- First moving link of a six-axis arm: it turns on the upright J1 and carries the level J2. 20 a year.
- Datum (mm): J1's axis at the lower mouth; z up. A fixed foot, Ø129, ends 1 below.
- J1's drive enters from below: Ø110 to z 51, then Ø92 to z 130. Ten M4 × 45 screws on a 102 circle, at 15° and every 30° except 105° and 285°, reach z 59. Two more screw tips, M4, end at z 54 in those gaps.
- J2's hub, Ø108 × 17, enters along +x at z 90, from a face at x −82. It has two 6 mm dowels, 6 long, at radius 49.5, ±70° from straight up, and six radial M5 threads 9 from the face, at ±45°, ±90° and ±135° from straight up.
- A cap closes the top. Its seam crosses the axis at z 127 and rises 28° toward −x; register Ø115, centred at x 5, with four 3 mm side screws 6.5 below the seam, at ±50° and ±105° from +x round the register.
- A 9 mm cable bundle runs from J1's top into J2.
- Peak torque: 217 Nm at either joint.

Two crossing hollow barrels with a smooth skin are hard to mill from solid, and 20 a year won't pay for a die. I sand-cast the link in A356 round one core, then bore the seats, drill and paint.

The general wall is 4.5 mm. It thickens where joints load it: 9.5 mm round J1's 110 mm bore at the mouth and 9 mm round J2's hub at its face, which falls to about 6.5 mm over the hub's inner end. A 14 mm blend joins neck and barrel.

A 9 mm ring behind J1's bore takes the M4 screws with 8 mm of thread. At 217 Nm each of the ten carries 217 / (10 × 0.051) = 425 N by friction. Two plain holes take the remaining screw tips and clock the drive.

J2's hub seats on a 6 mm ring. Its two dowels, 93 mm apart, take the peak torque as a couple: 217 / 0.093 = 2.3 kN each, about 65 MPa on the ring. Countersunk radial screws hold the hub in. The ring is open in the middle, so the cable bundle passes through.

CAD program (FreeCAD, mm):

```python
"""Shoulder housing."""

import math
import FreeCAD as App
import Part
from FreeCAD import Vector

CLEAR = {3: 3.4, 5: 5.5}
COUNTERSINK = {3: 6.8, 5: 11.3}
LEAD = 0.5  # lead-in chamfer
SHOULDER_Z = 145
FOOT_HIGH = 54
JOINT_GAP = 1  # between a housing's mouth and the next link
CAST_WALL = 4.5
HUB_DEEP, NECK_SCREW_IN = 17, 9  # a hub's spigot in the next link, and its radial screws from the seam
NECK_RING = 6
NECK_DOWELS = (70, 290)
RIM_DEEP, CAP_SCREW_DOWN, CAP_SCREW_SEAT, NECK_SCREW_SEAT = 12, 6.5, 3.5, 6
CAP_SCREW_ANGLES = (50, 105, -105, -50)

# The large joint cartridge. z runs from the housing's mouth inward
FACE_Z, GEAR_LONG, FLANGE_THICK = 4, 37, 5
SEAT_Z = FACE_Z + GEAR_LONG + 5 + FLANGE_THICK
GEAR_D, SLEEVE_D, HUB_D = 110, 92, 108
BOLT_R, BOLT = 51, 4
DOWEL, NECK_SCREW = 6, 5
NECK_ANGLES = (45, 90, 135, 225, 270, 315)
NECK_DOWEL_R, NECK_WAY_R = (HUB_D - DOWEL) / 2 - 1.5, HUB_D / 2 - DOWEL - 3
CORE_BOLTS = (105, 285)  # of the twelve holes in a reducer's flange: these hold the cartridge together, and their tips clock it in its housing
HOUSING_BOLTS = tuple(a for a in range(15, 360, 30) if a not in CORE_BOLTS)

OUTLINE = [(64.5, 0), (66, 40), (66.5, 85), (63, 130), (51, 163), (29, 180), (0, 184)]
SEAM_Z, SLANT = 127, 28
RIM_X, RIM_R = 5, 57.5
J2_MOUTH = 83
J1_MOUTH = SHOULDER_Z - FOOT_HIGH - JOINT_GAP
SHOULDER_NECK = [(J2_MOUTH - JOINT_GAP, 63, 63, 63), (62, 62.5, 64, 60), (35, 60, 64, 53), (5, 52, 58, 42)]
NECK_DEEP = 50
BLEND = 14
SEAT_RING = 9  # the ring inside a barrel that its cartridge is bolted to


def sin(degrees):
    return math.sin(math.radians(degrees))


def cos(degrees):
    return math.cos(math.radians(degrees))


def tan(degrees):
    return math.tan(math.radians(degrees))


def ring(radius, angles):
    return [(radius * cos(a), radius * sin(a)) for a in angles]


def placed(place, shape):
    return shape.transformed(place.toMatrix())


def cylinder(r, z0, z1):
    return Part.makeCylinder(r, z1 - z0, Vector(0, 0, z0))


def turned(section):
    """A solid turned about z from the (radius, z) corners of its half section."""
    points = [Vector(r, 0, z) for r, z in section]
    face = Part.Face(Part.makePolygon(points + points[:1]))
    return face.revolve(Vector(0, 0, 0), Vector(0, 0, 1), 360)


def hole(x, y, z, d, depth):
    """A drilled hole along +z, with the drill's point at its end."""
    r = d / 2
    cutter = turned([(0, 0), (r, 0), (r, depth), (0, depth + r * tan(31))])
    cutter.translate(Vector(x, y, z))
    return cutter


def sunk_screw_hole(place, d, above, below):
    """A recess down to the top of a countersunk screw's head, and the screw's own hole."""
    r, head_r = CLEAR[d] / 2, COUNTERSINK[d] / 2
    section = [(0, -below), (r, -below), (r, r - head_r), (head_r, 0), (head_r, above), (0, above)]
    return placed(place, turned(section))


def barrel_line(wall=0.0):
    """A barrel's outline, or the line one wall inside it."""
    points = [Vector(r, 0, z) for r, z in OUTLINE]
    curve = Part.BSplineCurve()
    curve.interpolate(Points=points, InitialTangent=(points[1] - points[0]).normalize(), FinalTangent=Vector(-1, 0, 0))
    line = curve.toShape()
    if wall:
        inner = [points[0] - Vector(wall, 0, 0)]
        for k in range(1, 12):
            u = line.getParameterByLength(line.Length * k / 12)
            along = line.tangentAt(u)
            inner.append(line.valueAt(u) + Vector(-along.z, 0, along.x) * wall)
        inner.append(points[-1] - Vector(0, 0, wall))
        curve = Part.BSplineCurve()
        curve.interpolate(Points=inner, InitialTangent=line.tangentAt(line.FirstParameter), FinalTangent=line.tangentAt(line.LastParameter))
        line = curve.toShape()
    return line


def barrel_body(wall=0.0):
    line = barrel_line(wall)
    start, end = line.valueAt(line.FirstParameter), line.valueAt(line.LastParameter)
    centre = Vector(0, 0, 0)
    section = Part.Face(Part.Wire([line, Part.makeLine(end, centre), Part.makeLine(centre, start)]))
    return section.revolve(centre, Vector(0, 0, 1), 360)


# The middle of the cap's seam; z looks out of the housing.
rim_place = App.Placement(Vector(RIM_X, 0, SEAM_Z - RIM_X * tan(SLANT)), App.Rotation(Vector(0, 1, 0), SLANT))

# The middle of the neck's mouth; z looks into the housing, and x up.
neck = App.Placement(Vector(-SHOULDER_NECK[0][0], 0, J1_MOUTH), App.Rotation(Vector(1, 0, 1), 180))


def beyond_rim(lift=0.0):
    return placed(rim_place, cylinder(RIM_R + 22, lift, lift + 120))


def oval(x, half_y, below, above):
    """A smooth closed section: half_y to each side, and its own reach below and above."""
    points = [Vector(x, half_y * cos(a), J1_MOUTH + (above - below) / 2 + (above + below) / 2 * sin(a)) for a in range(-90, 270, 15)]
    curve = Part.BSplineCurve()
    curve.interpolate(Points=points, PeriodicFlag=True, Parameters=[float(i) for i in range(len(points) + 1)])
    return Part.Wire([curve.toShape()])


def neck_body(wall=0.0):
    sections = [oval(-out, half - wall, below - wall, above - wall) for out, half, below, above in SHOULDER_NECK]
    return Part.makeLoft(sections, True, False, False, 8)


def casting_skin():
    """The link's outside, cut off at its cap's seam."""
    skin = neck_body().fuse(barrel_body())
    # where the neck meets the barrel: the only edges that are not flat to an axis
    seam = [e for e in skin.Edges if min(e.BoundBox.XLength, e.BoundBox.YLength, e.BoundBox.ZLength) > 1]
    return skin.makeFillet(BLEND, seam).cut(beyond_rim())


def casting_room():
    """What the core and the boring take out of the link."""
    room = neck_body(CAST_WALL)
    room = room.cut(placed(neck, cylinder(90, -5, HUB_DEEP + NECK_RING)))
    way = 2 * NECK_WAY_R * sin(NECK_DOWELS[0])
    between_dowels = Part.makeBox(HUB_D, way, NECK_DEEP, Vector(-HUB_D / 2, -way / 2, 0))
    room = room.fuse(placed(neck, cylinder(HUB_D / 2 - 4.5, 0, NECK_DEEP).common(between_dowels)))

    ring_z = SEAT_Z + SEAT_RING
    room = room.fuse(barrel_body(CAST_WALL))
    room = room.cut(beyond_rim(-RIM_DEEP))
    room = room.cut(cylinder(max(r for r, _ in OUTLINE) - 2, -1, ring_z))
    room = room.fuse(cylinder(SLEEVE_D / 2 + 1, 0, ring_z + 2))
    room = room.fuse(cylinder(GEAR_D / 2, 0, SEAT_Z))
    room = room.fuse(placed(rim_place, cylinder(RIM_R, -RIM_DEEP, 0)))
    room = room.fuse(placed(neck, cylinder(HUB_D / 2, 0, HUB_DEEP)))
    return room.removeSplitter()


def screw_place(angle, r, z):
    """A radial screw's seat, with z looking out."""
    turn = App.Placement(Vector(0, 0, 0), App.Rotation(Vector(0, 0, 1), angle))
    return turn * App.Placement(Vector(r, 0, z), App.Rotation(Vector(0, 1, 0), 90))


def neck_holes():
    holes = [placed(neck, hole(x, y, HUB_DEEP, DOWEL, NECK_RING + 0.5)) for x, y in ring(NECK_DOWEL_R, NECK_DOWELS)]
    for a in NECK_ANGLES:
        seat = screw_place(a, HUB_D / 2 + NECK_SCREW_SEAT, NECK_SCREW_IN)
        holes.append(sunk_screw_hole(neck * seat, NECK_SCREW, 8, 8))
    return holes


def casting_holes():
    holes = [hole(x, y, SEAT_Z, BOLT, SEAT_RING + 0.5) for x, y in ring(BOLT_R, HOUSING_BOLTS)]
    holes += [hole(x, y, SEAT_Z, BOLT + 0.3, 6) for x, y in ring(BOLT_R, CORE_BOLTS)]
    for a in CAP_SCREW_ANGLES:
        seat = screw_place(a, RIM_R + CAP_SCREW_SEAT, -CAP_SCREW_DOWN)
        holes.append(sunk_screw_hole(rim_place * seat, 3, 9, 5))
    return holes + neck_holes()


def lead_in(r):
    """The chamfer at the mouth of a bore that starts at z = 0."""
    return Part.makeCone(r + LEAD, r - LEAD, 2 * LEAD)


casting = casting_skin().cut(casting_room())
casting = casting.cut(lead_in(GEAR_D / 2))
casting = casting.cut(placed(neck, lead_in(HUB_D / 2)))
for cutter in casting_holes():
    casting = casting.cut(cutter)

result = casting.removeSplitter()
Part.show(result)
```
